This upright hangs from a bar in a camera gimbal and holds the motor that levels the horizon, whose axis is horizontal and 42 mm below the bar's seat. The motor is 28 mm across, with an 8 mm centring boss 1 mm high and four M2.5 threads on a 19 mm circle; the bar is slotted for two M2.5 screws, 9 mm apart, in a channel 16.2 mm wide. Leads with plugs up to 5.7 mm across must pass through it between bar and motor and again along the motor's axis, a 3 mm dowel pin 17 mm above that axis has to limit the swing, and the 0.26 kg that hangs here, centred 55 mm in front, weighs three times as much at full thrust. One a year.

The weight in front bends the upright by 0.26 kg x 30 m/s² x 55 mm = 429 N·mm. Its weakest section is at the upper lead hole, where 8 of its 16 mm of width remain. At 5 mm thick that gives 13 MPa, so 6061-T6 has ample strength.

What sets the thickness is the top end: the two M2.5 threads run into its edge, and 5 mm leaves 1.25 mm of wall on each side of them. They are tapped 6 mm deep. The 16 mm neck slides in the bar's channel.

The head is a 28 mm disc, like the motor's base. Its 8 mm bore centres the motor and passes the leads. The pin is pressed into a 2.97 mm hole, 1.5 mm clear of the motor's rim. The upper lead hole, 8 mm wide for a grommet, sits 26 mm above the axis and keeps 3.5 mm of metal to the pin. All of it is milled from plate; only the threads need a second direction.

The model, in FreeCAD:

```python
"""Motor bracket, drawn lying on its back: Z is the motor's axis, the motor sits on the top face, and +X runs up to the bar."""

import FreeCAD as App
import Part
from FreeCAD import Vector
from math import cos, hypot, radians, sin, tan

M25_CLEAR = 2.7
PITCH = {2: 0.4, 2.5: 0.45, 3: 0.5, 4: 0.7, 5: 0.8, 6: 1.0}
LEAD_IN = 0.3
LEAD_HOLE = 8
PIN_SEAT = 2.97
LEAD_WAY = 8
ROLL_MOTOR = (28, 21, 5, 19)
NECK = 16
BRACKET = 5
BRACKET_LENGTH = 42
BRACKET_SCREWS = 9
BRACKET_LEAD_AT, BRACKET_THREAD = 26, (6, 8)
STOP_AT = 17
SIDES = (-1, 1)


def polar(radius, angle):
    return radius * cos(radians(angle)), radius * sin(radians(angle))


def bolt_circle(diameter):
    return [polar(diameter / 2, 45 + 90 * k) for k in range(4)]


def drill_point(diameter):
    return diameter / 2 / tan(radians(59))


def tapped_hole(size, thread, drilled, mouth, direction):
    """A blind tapped hole that runs from its mouth along the direction."""
    core = size - PITCH[size]
    hole = Part.makeCylinder(size / 2, thread, mouth, direction)
    drill = Part.makeCylinder(core / 2, drilled, mouth, direction)
    point = Part.makeCone(core / 2, 0, drill_point(core), mouth + direction * drilled, direction)
    return hole.multiFuse([drill, point]).removeSplitter()


def lead_in_hole(diameter, x):
    """A through hole with a 45 degree lead-in at the top face."""
    top = Vector(x, 0, BRACKET)
    down = Vector(0, 0, -1)
    hole = Part.makeCylinder(diameter / 2, BRACKET, top, down)
    return hole.fuse(Part.makeCone(diameter / 2 + LEAD_IN, diameter / 2, LEAD_IN, top, down))


def link(hub, neck, length, thickness):
    """A round hub with a neck along +X."""
    body = Part.makeCylinder(hub / 2, thickness)
    body = body.fuse(Part.makeBox(length, neck, thickness, Vector(0, -neck / 2, 0))).removeSplitter()
    corners = [
        e for e in body.Edges
        if abs(e.CenterOfMass.z - thickness / 2) < 0.01
        and abs(hypot(e.CenterOfMass.x, e.CenterOfMass.y) - hub / 2) < 0.01
        and abs(abs(e.CenterOfMass.y) - neck / 2) < 0.01
    ]
    return body.makeFillet(4, corners)


def make_bracket(motor, neck, length, screws, size, thread):
    """Carries a motor on its head and a stop pin beside it; two screws hold it by its end."""
    holes = [lead_in_hole(LEAD_WAY, 0), lead_in_hole(PIN_SEAT, STOP_AT)]
    for x, y in bolt_circle(motor[3]):
        holes.append(Part.makeCylinder(M25_CLEAR / 2, BRACKET, Vector(x, y, 0)))
    for s in SIDES:
        holes.append(tapped_hole(size, *thread, Vector(length, s * screws / 2, BRACKET / 2), Vector(-1, 0, 0)))
    return link(motor[0], neck, length, BRACKET).cut(holes)


bracket = make_bracket(ROLL_MOTOR, NECK, BRACKET_LENGTH, BRACKET_SCREWS, 2.5, BRACKET_THREAD)
bracket = bracket.cut(lead_in_hole(LEAD_HOLE, BRACKET_LEAD_AT))

result = bracket.removeSplitter()
Part.show(result)
```
